This part closes the mower's flank between bumper and rear wheel, and ties the shell to the chassis. Left and right, 120,000 a year. Datum: ground under the rear axle's middle, nose to −y; +x side given, the other mirrored.

- Chassis: two screw bosses face down at z 146, x 172, y −344 and −154.
- Shell: two bosses end at z 176, x 193, y −319 and −179, screwed from below.
- Bumper: ends at y −391 and must be stopped after moving back 16. Its profile there is x 230 at z 58, 227.5 at 98, 220 at 113, 212 at 133. A fin, 2 thick, z 122 to 136, x 198, reaches y −366; it needs guiding in height but swings sideways.
- Tyre: starts at y −110.
- Cutting deck: radius 93 about (92.5, −165), with ears out to x 196 at y −148, rising to z 133.
- Caster: its wheel swings at a radius of 86 about (127, −440), up to z 110.

It scrapes along kerbs and hedges.

PP bends and recovers when a kerb catches it, so I mould the skirt in PP with 3 mm walls. The outside carries on the bumper's profile.

It is 252 mm long, from y −375 to −123. The front end wall therefore meets the bumper after exactly 16 mm, and the rear end stays 13 mm clear of the tyre. Each end wall has a window for the fin, 8 wide and 15.4 high. After draft that leaves about 0.5 mm above and below, and nearly 3 mm each side for the swing.

Two hollow towers, with 2.5 mm walls, rise to z 176 and carry the shell's bosses. Their screws go up inside them from below. A top flange takes the two chassis screws.

The inner side is open and the end walls are cut back, because the deck and the caster's wheel move through that space.

Everything is symmetrical about the middle of its length, so the same piece, turned round, fits the other flank.

CAD program (CadQuery, mm):

```python
"""Skirt, +x side. y = 0 is the middle of its length, at y -249 from the brief's datum; x and z are the brief's."""

import cadquery as cq

WALL = 3
DRAFT = 1.0
SILL_Z = 57
LEDGE_Z = 98
LEDGE_TOP = 113
BUMPER_END = -391
BUMPER_RINGS = [
    [(0, -547, SILL_Z), (149, -543, SILL_Z), (190, -537, SILL_Z), (228.8, -480, SILL_Z), (230, BUMPER_END, SILL_Z + 1)],
    [(0, -546, LEDGE_Z), (149, -542, LEDGE_Z), (190, -536, LEDGE_Z), (226.3, -479, LEDGE_Z), (227.5, BUMPER_END, LEDGE_Z)],
    [(0, -538, LEDGE_TOP), (149, -534, LEDGE_TOP), (187, -518, LEDGE_TOP), (218.8, -470, LEDGE_TOP), (220, BUMPER_END, LEDGE_TOP)],
    [(0, -518.5, 146), (149, -507, 145), (185, -487, 141), (206, -449, 135), (212, BUMPER_END, 133)],
    [(0, -518, 152), (148, -505, 151), (183, -485, 149), (203, -448, 146), (209.5, BUMPER_END, 144)],  # the lip under the shell
]
SKIRT_HALF = 126
SKIRT_SCREW_X = 172
SKIRT_SCREW_Y = 95
SKIRT_TOWER_X = 193
SKIRT_TOWER_Y = 70
SKIRT_TOWER_Z = 176
SKIRT_CUT = [(100, 40), (208, 40), (201, 108), (185, 116), (179, 133), (164, 141), (164, 160), (100, 160)]  # room for the deck, the caster's wheel and the chassis
FIN_X = 198
FIN_Z = (122, 136)
FLOOR_Z = 146
CLEAR = 4.8


def posts(x, y, z0, z1, d, draft=0):
    """A pair of bosses or cored holes along z, at y and -y: d across at z0, narrower toward z1."""
    seats = cq.Workplane("XY", origin=(0, 0, z0)).pushPoints([(x, -y), (x, y)]).circle(d / 2)
    return seats.extrude(z1 - z0, taper=draft) if draft else seats.extrude(z1 - z0)


def skirt_body(depth):
    """The skirt as a block, about the middle of its length, or what lies depth inside it."""
    side = [(ring[-1][0], ring[-1][2]) for ring in BUMPER_RINGS[:-1]]
    across = (
        cq.Workplane("XZ")
        .polyline([(120, 20), (side[0][0] + 2.3, 20), *side[1:], (211.3, FLOOR_Z), (120, FLOOR_Z)])
        .close()
    )
    if depth:
        across = across.offset2D(-depth, "intersection")
    block = (
        cq.Workplane("XY", origin=(180, 0, SILL_Z - depth))
        .rect(160, 2 * (SKIRT_HALF - depth))
        .extrude(150 - SILL_Z + depth, taper=DRAFT)
    )
    return across.extrude(200, both=True).intersect(block)


# The bumper's fin has little play in height, and room to swing sideways.
fin_window = (
    cq.Workplane("XZ", origin=(FIN_X, SKIRT_HALF + 1, (FIN_Z[0] + FIN_Z[1]) / 2))
    .placeSketch(cq.Sketch().rect(8, FIN_Z[1] - FIN_Z[0] + 1.4).vertices().fillet(1))
    .extrude(7, taper=2)
)

result = (
    skirt_body(0)
    .union(posts(SKIRT_TOWER_X, SKIRT_TOWER_Y, FLOOR_Z - 1, SKIRT_TOWER_Z, 19, 3))
    .cut(skirt_body(WALL))
    .cut(cq.Workplane("XZ").polyline(SKIRT_CUT).close().extrude(200, both=True))
    .cut(posts(SKIRT_TOWER_X, SKIRT_TOWER_Y, FLOOR_Z - 3, SKIRT_TOWER_Z - 3, 14.2, 3))
    .cut(posts(SKIRT_TOWER_X, SKIRT_TOWER_Y, 150, 190, CLEAR))
    .cut(posts(SKIRT_SCREW_X, SKIRT_SCREW_Y, 140, 150, CLEAR))
    .cut(fin_window)
    .cut(fin_window.mirror("XZ"))
)
```
